The body of a child's wrist-driven hand carries five digits on the stump. Origin: mid wrist axis; X to fingers, Y to thumb, Z to back.

- Cuff arms: outer faces at Y ±31, with 5.9 mm pivots, a 0.5 mm washer on each and 12 mm snap-in caps over their screws; notches 3 mm deep, from 54° below X to 29° above it, for stop lugs; 35° stroke, stopped both ways, drawn 5° from open.
- Stump: 51 x 33 mm, ending at X 42.5; about 3 mm of foam or more round it.
- Digit brackets: 7 mm wide, reaching 20.5 mm behind their pivots, M2 screw 13 mm behind. Pivots (roll, fan, droop): index 69.5, 28.5, 9.5 (-6, 4, 6); middle 71.5, 9.5, 11.5 (2, 2, -6); ring 69.5, -9, 10 (4, 3, -4); little 64.5, -26.5, 8.5 (5.5, 4.5, 0); thumb 34.5, 9, -42 (172, -8.5, -56.5).
- Five cords, from an eye on the cuff at X -24, Y 0, Z 24.5 over the wrist's back to each digit's palm side. In the hand they run in 2.5 mm tubes, the liners, flared to 3.8 mm at both ends.
- An 8 mm pencil crosses under the middle knuckle, held in two 9.6 mm sleeves of a silicone band on the index and little fingers. In a fist the index finger's empty sleeve swings in under its knuckle.
- A 3 mm rubber pad is glued to the palm's 45° slope.
- Loads: 3 N m at the wrist, 10 N backward on a fingertip.
- 300 yearly, each child's different.

Five curved cord paths and a new shape for every child rule out a mould, so the shell is laser-sintered in PA12.

Back and palm form one closed ring that takes the stump's push both ways. The cord channels are 3 mm wide for the 2.5 mm tubes and run in ribs with 1.5 mm of wall toward the stump. Each opens at both ends for cleaning, and a 4.5 x 1.6 mm window helps to clear the thumb's long one.

Bracket pockets have 0.3 mm of play a side, and their corners centre the bracket as its screw draws it in. Two ears reach outside the cuff's arms. Their 6 mm bearings are printed under size and reamed in line, and a lug on each ear forms the wrist stop.

A mound carries the thumb's bracket on the palm side. Under the middle knuckle, a ledge with an 8.2 mm groove supports the pencil. Nine holes vent the palm.

CAD program (CadQuery, mm):

```python
"""Shell. Back and palm are one closed ring, which takes the stump's push both ways."""

import math
import cadquery as cq

WRIST_BENT = 5
WRIST_PINCH = 26
FINGER_L, LITTLE_L, THUMB_L = 27, 25, 33
LONG_TIP, SHORT_TIP, THUMB_TIP = 31.5, 27.5, 26.5
DIGITS = {
    "index": ((69.5, 28.5, 9.5), (-6, 4, 6), FINGER_L, SHORT_TIP, -1),
    "middle": ((71.5, 9.5, 11.5), (2, 2, -6), FINGER_L, LONG_TIP, -1),
    "ring": ((69.5, -9, 10), (4, 3, -4), FINGER_L, LONG_TIP, -1),
    "little": ((64.5, -26.5, 8.5), (5.5, 4.5, 0), LITTLE_L, SHORT_TIP, 1),
    "thumb": ((34.5, 9, -42), (172, -8.5, -56.5), THUMB_L, THUMB_TIP, -1),
}
FINGERS = list(DIGITS)[:4]
SHEET, BEND_R, CHANNEL_W = 1, 1, 7
BRACKET_TOP = 7
BRACKET_BACK = -15.5
BRACKET_LOW = -1.5
BRACKET_TAIL, TAIL_TOP = -20.5, 1.5
POCKET_PLAY, POCKET_LEAD, SCREW_WAY_D = 0.3, 0.5, 2.8  # a side, for a print within 0.25 and a fold within 0.3
BRACKET_SCREW_X, BRACKET_SCREW_SEAT, THUMB_SCREW_SEAT = -13, -4.4, 9
SCREW_WASHER_D = 5
ROOT_FACE = -7.3
SLOT_PLAY = 0.2
SEGMENT_W = 15
LITTLE_W = 14
THUMB_W = 16
EXIT_X = -9.3
CORD_EXITS = {"index": (-4.5, -8.5, 13, 6), "middle": (-4.5, -7.5, 13, 12), "ring": (-4.5, -7.5, 13, 12), "little": (4.5, -8.5, -13, 6), "thumb": (-2, -9.5, 1, 6)}
SHELL_ROWS = [(12, -32, 33, -16, 28, 2.2, 2.4, 4.5), (24, -32, 36, -16, 27.5, 2.2, 2.7, 2.5), (38, -33, 37, -13, 25.5, 2.6, 3.1, 0),
              (52, -34.3, 37, -8, 23, 3.4, 3.8, 0), (68, -33.5, 35.5, 0, 20, 4.2, 4.2, 3)]
SHELL_FRONT, SHELL_BROW = [(54, -39), (64, 7), (59, 39)], 0.12
EAR_ROWS = [(-12, 23.5, 37.5, -13, 12, 3, 3), (4, 23.5, 37.5, -13, 12, 3, 3), (16, 23, 35.5, -9, 13.5, 2.6, 2.6), (32, 24, 31, 0, 11, 2.2, 2.2)]
ROOM_ROWS = [(11, -29, 29.5, -10, 24.5, 2.1, 2.2, 8.5), (24, -29.5, 33, -10.5, 25, 2.2, 2.7, 5.5), (38, -28, 34.5, -9, 23, 2.6, 3.1, 1.5), (46.5, -20, 34.5, -6.5, 21, 2.8, 3.5, 1)]
MOUND_ROWS = [(28, 31, 10, 0, 0, 90, 3, 14, 2.2), (27.5, 29.5, 0, 0, 0, 87, 5.5, 14, 2.2), (26.5, 24.5, -9, 0, 0, 80, 8.5, 11.5, 2.2),
              (26, 16.5, -18.5, -2, 2, 73, 11.5, 10.5, 2.4), (26.5, 11.5, -27.5, -5, 5, 64, 9.5, 11.5, 2.5)]
SHELL_BACK = 12
CHANNEL_D = 3
CHANNEL_WALL = 1.5
RIBS_PART, RIB_WEB = 18, 22.5
MOUTH_D = 4.2
MOUTH_SEAT = 0.8
CORD_WAYS = {
    "index": [(12.5, 11, 23), (27.5, 15, 23.5), (33, 16.5, 23), (40.5, 18.5, 20), (45, 19.5, 16), (52.5, 21, 8)],
    "middle": [(12.5, 3.5, 24.5), (16.5, 3.5, 25), (29, 2, 24), (36, 1, 22.5), (46, 1.5, 15.5), (53, 2.5, 9)],
    "ring": [(12.5, -4, 24.5), (20, -6.5, 24.5), (31.5, -12, 22.5), (41, -16, 18), (46, -16.5, 13), (56, -15, 3.5)],
    "little": [(12.5, -11.5, 23.5), (19.5, -13.5, 23), (33.5, -17.5, 20), (41, -19.5, 17), (43, -20, 15), (50, -21.5, 2.5)],
    "thumb": [(13, 18, 21.5), (20, 24, 20.5), (27, 33, 8.5), (29.5, 30.5, -3.5), (31, 24, -13), (32, 20, -18)],
}
WINDOW = (22.5, 21.5, 25)
ROOM_END = 8
VENT_D, VENTS = 3, [(x, y) for x in (19, 25, 31) for y in (-14, -8, -2)]
BALL, BALL_SLOPE, BALL_TOP = (42, -11), 45, -0.5  # the palm slopes up to the fingers
REST_SIDE, REST_Y, REST_R = [(58, 0), (62, -12.2), (66.6, -12.2), (65, 0)], (-0.5, 17), 0.8
SLEEVE_ROOM, SLEEVE_ROOM_D = (-12, -0.8, -12.5), 11  # the middle of its end, from the index pivot
GROOVE_D, GROOVE_AHEAD = 8.2, 0.55  # for pencils to 8
ARM_IN = 27
ARM_OUT = 31
EAR_FLOOR = 2.2
END_PLAY = 0.2
WASHER_T = 0.5
EAR_IN = ARM_OUT + WASHER_T + END_PLAY
BARREL_HOLE = 6
WRIST_CAP_D = 12
WRIST_CAP_BEAD = 0.6
STOP_R, STOP_HALF_ANGLE, STOP_GUARD = (7, 13), 24, 1
EYE_X = -24
EYE_Z = 24.5
PENCIL_L = 164.5
PENCIL_FOOT, PENCIL_HEAD = (69, -53, -17), (67, 110, 5.5)


def place(*p):
    return cq.Location(cq.Vector(*p))


def turn(axis, degrees):
    return cq.Location((0, 0, 0), axis, degrees)


def spot(frame, *p):
    return cq.Vector((frame * place(*p)).toTuple()[0])


def polar(r, degrees):
    return r * math.cos(math.radians(degrees)), r * math.sin(math.radians(degrees))


def aimed(roll, fan, droop):
    return turn((1, 0, 0), roll) * turn((0, 0, 1), fan) * turn((0, 1, 0), droop)


def root(name):
    """The frame of a digit's bracket in the hand."""
    return place(*DIGITS[name][0]) * aimed(*DIGITS[name][1])


def eased(rows, steps, s):
    """The row at s, on curves that pass through the given rows and never overshoot them."""
    rates = [[(v - u) / h for u, v in zip(a, b)] for a, b, h in zip(rows, rows[1:], steps)]
    slopes = [rates[0], *([2 * p * q / (p + q) if p * q > 0 else 0 for p, q in zip(a, b)] for a, b in zip(rates, rates[1:])), rates[-1]]
    k = 0
    while k < len(steps) - 1 and s > steps[k]:
        s, k = s - steps[k], k + 1
    t, h = s / steps[k], steps[k]
    return [(1 + 2 * t) * (1 - t) ** 2 * a + t * (1 - t) ** 2 * h * p + t * t * (3 - 2 * t) * b + t * t * (t - 1) * h * q for a, b, p, q in zip(rows[k], rows[k + 1], slopes[k], slopes[k + 1])]


def row_at(rows, x):
    return eased(rows, [b[0] - a[0] for a, b in zip(rows, rows[1:])], x - rows[0][0])


def evenly(rows, count, apart=math.dist):
    """Rows at even steps along a fine list of rows: a loft through uneven sections bulges."""
    run = [0]
    for a, b in zip(rows, rows[1:]):
        run.append(run[-1] + apart(a, b))
    even = []
    for k in range(count):
        s = run[-1] * k / (count - 1)
        i = min(sum(r <= s for r in run), len(rows) - 1) - 1
        even.append([p + (q - p) * (s - run[i]) / (run[i + 1] - run[i]) for p, q in zip(rows[i], rows[i + 1])])
    return even


def oval(a, b, n0, n1, count=24):
    """Points round an oval of half sizes a and b. Fullness 2 is an ellipse, 6 nearly square."""
    fine = []
    for degrees in range(-90, 271):
        c, s = polar(1, degrees)
        n = n1 if c > 0 else n0
        fine.append(polar((abs(c) ** n + abs(s) ** n) ** (-1 / n), degrees))
    return [(a * p, b * q) for p, q in evenly(fine, count + 1)[:-1]]


def skin(rings):
    return cq.Solid.makeLoft([cq.Wire.assembleEdges([cq.Edge.makeSpline(r, periodic=True, parameters=list(range(len(r) + 1)))]) for r in rings])


def body(rows, start=None, end=None, count=20, around=24):
    """A smooth solid along X through rows. start and end are (depth, narrowing) of a rounded end: 1 gives a dome, less a barrel about Y."""
    fine = []
    for k in range(201):
        x, y0, y1, z0, z1, n0, n1, *belly = row_at(rows, rows[0][0] + (rows[-1][0] - rows[0][0]) * (1 - math.cos(k * math.pi / 200)) / 2)
        a, b = (y1 - y0) / 2, (z1 - z0) / 2
        below = 1 + sum(belly) / b
        for how, left in ((start, x - rows[0][0]), (end, rows[-1][0] - x)):
            if how and left < how[0]:
                f = math.sqrt(1 - 0.985 * (1 - left / how[0]) ** 2)
                a, b = a * (1 - how[1] * (1 - f)), b * f
        fine.append((x, a, b, (y0 + y1) / 2, (z0 + z1) / 2, below, n0, n1))
    return skin([[cq.Vector(x, y + p, z + q * (below if q < 0 else 1)) for p, q in oval(a, b, *n, around)] for x, a, b, y, z, below, *n in evenly(fine, count, lambda p, q: math.dist(p[:3], q[:3]))])


def block(x0, x1, y0, y1, z0, z1):
    return cq.Solid.makeBox(abs(x1 - x0), abs(y1 - y0), abs(z1 - z0), cq.Vector(min(x0, x1), min(y0, y1), min(z0, z1)))


def rod(d, a, b):
    way = cq.Vector(b) - cq.Vector(a)
    return cq.Solid.makeCylinder(d / 2, way.Length, cq.Vector(a), way)


def group(solids):
    return cq.Workplane().newObject(list(solids))


def sector(r0, r1, low, high, y0, y1):
    """Part of a ring about the wrist axis, between two angles above X."""
    return (
        cq.Workplane("XY")
        .moveTo((r0 + r1) / 2, (y0 + y1) / 2)
        .rect(r1 - r0, y1 - y0)
        .revolve(high - low, (0, 0, 0), (0, 1, 0))
        .rotate((0, 0, 0), (0, 1, 0), -high)
    )


def pipe(d, path, count=16):
    planes = []
    for k in range(count + 1):
        way = path.tangentAt(k / count)
        planes.append(cq.Plane(path.positionAt(k / count), way.cross(cq.Vector(0, 1, 0)), way))
    return skin([[plane.toWorldCoords(polar(d / 2, 30 * k)) for k in range(12)] for plane in planes])


def mouths(path):
    """Both ends of a path, each with its direction outward."""
    return (path.positionAt(0), path.tangentAt(0) * -1), (path.positionAt(1), path.tangentAt(1))


def nearest(path, p):
    """The point nearest to p on the first half of a path."""
    low, high = 0.0, 0.5
    for _ in range(40):
        t = (low + high) / 2
        if (p - path.positionAt(t)).dot(path.tangentAt(t)) > 0:
            low = t
        else:
            high = t
    return path.positionAt(low)


def half_width(name):
    return {"thumb": THUMB_W, "little": LITTLE_W}.get(name, SEGMENT_W) / 2


def cord_exit(name):
    """Where a cord leaves the shell, on the palm side of its bracket."""
    return cq.Vector(EXIT_X, *CORD_EXITS[name][:2])


def cord_way(name):
    """Both ends point along the cord as it lies in a grip, so that it doesn't bear on the liner's lips."""
    first = cq.Vector(CORD_WAYS[name][0]) - spot(turn((0, 1, 0), WRIST_BENT - WRIST_PINCH), EYE_X, 0, EYE_Z)
    last = spot(root(name) * aimed(0, *CORD_EXITS[name][2:]), 1, 0, 0) - spot(root(name), 0, 0, 0)
    points = [*(cq.Vector(p) for p in CORD_WAYS[name]), spot(root(name), cord_exit(name))]
    return cq.Edge.makeSpline(points, tangents=[first.normalized(), last.normalized()], scale=False)


def mound():
    roll, fan, droop = DIGITS["thumb"][1]
    rows = [*MOUND_ROWS, (*spot(root("thumb"), ROOT_FACE, 0, -1.3).toTuple(), roll - 180, -fan, -droop, 8.5, 11.8, 2.6)]
    steps = [math.dist(a[:3], b[:3]) for a, b in zip(rows, rows[1:])]
    rows = [eased(rows, steps, sum(steps) * k / 9) for k in range(10)]
    horn = skin([[spot(place(x, y, z) * aimed(*angles), 0, p, q) for p, q in oval(a, b, n, n, 16)] for x, y, z, *angles, a, b, n in rows])
    return cq.Workplane(obj=horn).faces("%PLANE").faces("<Z").edges().fillet(1)


def ear(stock):
    floor = EAR_IN + EAR_FLOOR
    return (
        cq.Workplane(obj=body(EAR_ROWS, start=(10, 1), count=18, around=16))
        .cut(block(-20, SHELL_BACK + 1.5, 0, EAR_IN, -20, 20))
        # Stop lug, wrist bearing, and the cap's recess with its groove
        .union(sector(*STOP_R, -STOP_HALF_ANGLE, STOP_HALF_ANGLE, ARM_IN + STOP_GUARD + 2 * END_PLAY, EAR_IN + 1))
        .cut(rod(BARREL_HOLE - stock, (0, 0, 0), (0, floor + 10, 0)))
        .cut(rod(WRIST_CAP_D, (0, floor, 0), (0, floor + 10, 0)))
        .cut(rod(WRIST_CAP_D + 2 * (WRIST_CAP_BEAD + SLOT_PLAY), (0, floor, 0), (0, floor + 2 * WRIST_CAP_BEAD, 0)))
    )


def bracket_pocket(name):
    """The screw draws a finger's bracket onto the floor of its pocket and the thumb's onto the roof, where the corners centre it."""
    low, wide, high = BRACKET_LOW - 2 * POCKET_PLAY * (name == "thumb"), CHANNEL_W + 2 * POCKET_PLAY, BRACKET_TOP - BRACKET_LOW + 2 * POCKET_PLAY
    sections = []
    for x, lead in ((BRACKET_TAIL - POCKET_PLAY, 0), (ROOT_FACE - 2 * POCKET_LEAD, 0), (ROOT_FACE + 0.1, POCKET_LEAD), (0, POCKET_LEAD)):
        side, bottom, top = wide / 2 + lead, low - lead, low + high + lead
        r = BEND_R + SHEET + POCKET_PLAY + lead
        sections.append(
            cq.Workplane("YZ", origin=(x, 0, 0))
            .moveTo(-side + POCKET_PLAY, bottom)
            .lineTo(side - POCKET_PLAY, bottom)
            .lineTo(side, bottom + POCKET_PLAY)
            .lineTo(side, top - r)
            .tangentArcPoint((side - r, top), relative=False)
            .lineTo(-side + r, top)
            .tangentArcPoint((-side, top - r), relative=False)
            .lineTo(-side, bottom + POCKET_PLAY)
            .close()
            .val()
        )
    above_tail = (
        cq.Workplane("XZ", origin=(-POCKET_PLAY, 0, POCKET_PLAY))
        .polyline([(BRACKET_TAIL, TAIL_TOP), (BRACKET_BACK, BRACKET_TOP - BEND_R - SHEET), (BRACKET_BACK, 10), (BRACKET_TAIL, 10)])
        .close()
        .extrude(CHANNEL_W, both=True)
    )
    room = cq.Workplane(obj=cq.Solid.makeLoft(sections, True)).cut(above_tail)
    return room.val().moved(root(name))


def screw_seat(name):
    """A finger's screw goes in from the palm, the thumb's from the back of the mound."""
    if name == "thumb":
        return root(name) * place(BRACKET_SCREW_X, 0, THUMB_SCREW_SEAT)
    return root(name) * place(BRACKET_SCREW_X, 0, BRACKET_SCREW_SEAT) * turn((1, 0, 0), 180)


def screw_way(name):
    return [rod(d, (0, 0, 0), (0, 0, end)).moved(screw_seat(name)) for d, end in ((SCREW_WAY_D, -6), (SCREW_WASHER_D + 2 * SLOT_PLAY, 20))]


def swing(name):
    """The room in which a finger's root turns."""
    room = (
        cq.Workplane("XZ", origin=(0, 0, -10))
        .slot2D(20 - 2 * ROOT_FACE, -2 * ROOT_FACE, 90)
        .extrude(half_width(name) + 0.5, both=True)
    )
    return room.val().moved(root(name))


def sleeve_room():  # runs out through the side of the shell
    """The hollow under the index knuckle into which the band's empty sleeve swings in a fist."""
    x, y, z = SLEEVE_ROOM
    room = cq.Workplane("XZ", origin=(x / 2, y, z)).slot2D(abs(x) + SLEEVE_ROOM_D, SLEEVE_ROOM_D).extrude(-SEGMENT_W)
    return room.val().moved(root("index"))


def exit_boss(name):
    """Carries a finger's channel up to its knuckle."""
    at = cord_exit(name)
    return rod(MOUTH_D + 3, (ROOT_FACE + 0.5, at.y, at.z), at - cq.Vector(5, 0, 0)).moved(root(name))


def pencil_rest():
    """A ledge under the middle knuckle. The pencil lies in the groove of its front, between the band's two sleeves; a handle nests between its back and the palm pad."""
    side = (
        cq.Sketch()
        .polygon([*REST_SIDE, REST_SIDE[0]])
        .vertices(cq.selectors.NearestToPointSelector((*REST_SIDE[1], 0)))
        .fillet(3)
        .reset()
        .faces()
        .val()
        .moved(cq.Location(cq.Plane.named("XZ", (0, REST_Y[0], 0))))
    )
    way = (cq.Vector(PENCIL_HEAD) - cq.Vector(PENCIL_FOOT)).normalized()
    return (
        cq.Workplane(obj=cq.Solid.extrudeLinear(side, way * (REST_Y[1] - REST_Y[0])))
        .edges()
        .filter(lambda e: REST_SIDE[1][1] - 0.01 < e.Center().z < BALL_TOP)
        .fillet(REST_R)
        .cut(rod(GROOVE_D, (GROOVE_AHEAD, 0, 0), (GROOVE_AHEAD, 0, PENCIL_L)).moved(pencil_frame()))
    )


def stump_room():
    """The room inside the shell. Each channel runs in a rib that stands into it, and so keeps its wall toward the stump; ring and little finger share one, and a web joins them all at the wrist."""
    ribs = {}
    for name in DIGITS:
        way = cord_way(name)
        ribs[name] = [way.positionAt(0) - way.tangentAt(0) * 5, *(way.positionAt(k / 12) for k in range(12))]
    between = [(a + b) * 0.5 for a, b in zip(ribs["ring"], ribs["little"])]
    room = cq.Workplane(obj=body(ROOM_ROWS, end=(ROOM_END, 0.4), count=16, around=20))
    for rib in (*ribs.values(), between):
        room = room.cut(pipe(CHANNEL_D + 2 * CHANNEL_WALL, cq.Edge.makeSpline(rib)))
    return room.cut(block(0, RIBS_PART, CORD_WAYS["ring"][0][1], CORD_WAYS["thumb"][0][1] + CHANNEL_WALL, RIB_WEB, 30))


def shell_body():
    front = cq.Face.makeFromWires(
        cq.Workplane("XY", origin=(0, 0, 10))
        .moveTo(*SHELL_FRONT[0])
        .threePointArc(*SHELL_FRONT[1:])
        .lineTo(80, SHELL_FRONT[-1][1])
        .lineTo(80, SHELL_FRONT[0][1])
        .close()
        .val()
    )
    brow = cq.Vector(SHELL_BROW, 0, 1).normalized()
    palm = (
        cq.Workplane("XZ")
        .polyline([(80, -30), (80, BALL_TOP), *((BALL[0] + (z - BALL[1]) / math.tan(math.radians(BALL_SLOPE)), z) for z in (BALL_TOP, -30))])
        .close()
        .extrude(50, both=True)
    )
    return (
        cq.Workplane(obj=body(SHELL_ROWS, count=12))
        .cut(group(cq.Solid.extrudeLinear(front, brow * amount) for amount in (30, -30)))
        .faces(">X").edges().fillet(1.2)
        .faces("<X").edges().fillet(0.8)
        .cut(palm)
    )


def pencil_frame():
    return cq.Location(cq.Plane(cq.Vector(PENCIL_FOOT), cq.Vector(1, 0, 0), cq.Vector(PENCIL_HEAD) - cq.Vector(PENCIL_FOOT)))


stock = 0.0  # finished bearings; 0.5 for the print, which is then reamed

lug = ear(stock)
shell = (
    shell_body()
    .union(group(exit_boss(name) for name in FINGERS))
    .cut(group([*map(swing, FINGERS), sleeve_room()]))
    .union(pencil_rest())
    .union(lug)
    .union(lug.mirror("XZ"))
    .union(mound())
    .cut(stump_room())
)
for name in DIGITS:
    shell = shell.cut(group([bracket_pocket(name), *screw_way(name)]))

# Channels, with a seat at each end for the liner's flare
shell = shell.cut(group(pipe(CHANNEL_D, cord_way(name)) for name in DIGITS))
for d, start in ((CHANNEL_D + 0.05, -0.1), (MOUTH_D, MOUTH_SEAT)):
    shell = shell.cut(group(rod(d, end + out * start, end + out * (start + CHANNEL_D)) for name in DIGITS for end, out in mouths(cord_way(name))))

# Window by which powder is blown from the thumb's long channel
window_way = cq.Vector(WINDOW) - nearest(cord_way("thumb"), cq.Vector(WINDOW))
window = (
    cq.Workplane(cq.Plane(cq.Vector(WINDOW), normal=window_way))
    .slot2D(4.5, 1.6, 75)
    .extrude(window_way.Length, both=True)
)
shell = shell.cut(window)
shell = shell.cut(group(rod(VENT_D, (x, y, 0), (x, y, -30)) for x, y in VENTS))

result = shell
```
